The driver of our digging rover sees only what its camera shows, so the camera stands on a post on the deck. That post is yours; one a year.

Heights count from the deck's top. An M5 screw comes up through the deck on the post's axis and reaches 13 mm into it. A small corner bracket behind it takes another M5 screw at 18 mm. The camera's mount is screwed to the left face by two M5 screws at 222 and 242 mm, and may have to move up or down a little once we see the picture. Camera and mount weigh about 0.4 kg, with their centre at 330 mm; allow 3 g for bumps. A 3 mm lead runs down from the camera and shouldn't hang loose, where the scoop or a hand could catch it.

A mount that may move and a lead that wants shelter both ask for a groove. A 25 mm T-slot bar in 6063-T6 has one on every face: the left one takes the mount's nuts, the rear one the bracket's, and the 3 mm lead tucks into a 6.5 mm slot.

It is sawn to 255 mm, which leaves 13 mm above the mount's upper screw. The foot gets an M5 thread 16 mm deep in the bar's core, 3 more than the deck screw needs. Tumbling takes off the sharp edges.

Strength is no issue. At 3 g the camera pushes with 12 N, and 12 x 0.33 = 4 N m over about 1,460 mm³ is 3 MPa. At the foot, the same 4 N m pulls the deck screw with some 320 N over half the bar's width; a thinner post would give it a shorter lever.

The part in FreeCAD (millimetres):

```python
"""Mast. It lies along x, its middle on the origin; the tapped foot, which stands on the deck, is at x = -127.5."""

import FreeCAD as App
import Part
from FreeCAD import Vector

X = Vector(1, 0, 0)
BAR = 25
slot, lip, chamber, core, web = 6.5, 2, 14, 9, 1.6
BAR_CORNER, BAR_BORE, BAR_TAP = 1.5, 4.2, 16
MAST_L = 255

foot = Vector(-MAST_L / 2, 0, 0)

bar = Part.makeBox(MAST_L, BAR, BAR, Vector(-MAST_L / 2, -BAR / 2, -BAR / 2))
bar = bar.makeFillet(BAR_CORNER, [e for e in bar.Edges if e.Length > BAR + 1])

half = [(slot / 2, BAR / 2), (slot / 2, BAR / 2 - lip), (chamber / 2, BAR / 2 - lip), (chamber / 2, chamber / 2 + web), (core / 2 - web, core / 2)]
outline = half[::-1] + [(-u, v) for u, v in half]
points = [Vector(-MAST_L / 2, u, v) for u, v in outline]
t_slot = Part.Face(Part.makePolygon(points + points[:1])).extrude(X * MAST_L)

cuts = [t_slot.rotated(Vector(0, 0, 0), X, angle) for angle in range(0, 360, 90)]
cuts.append(Part.makeCylinder(BAR_BORE / 2, MAST_L, foot, X))
# Flat-bottomed hole for the tap
cuts.append(Part.makeCylinder(5 / 2, BAR_TAP, foot, X))

result = bar
for tool in cuts:
    result = result.cut(tool)

Part.show(result)
```
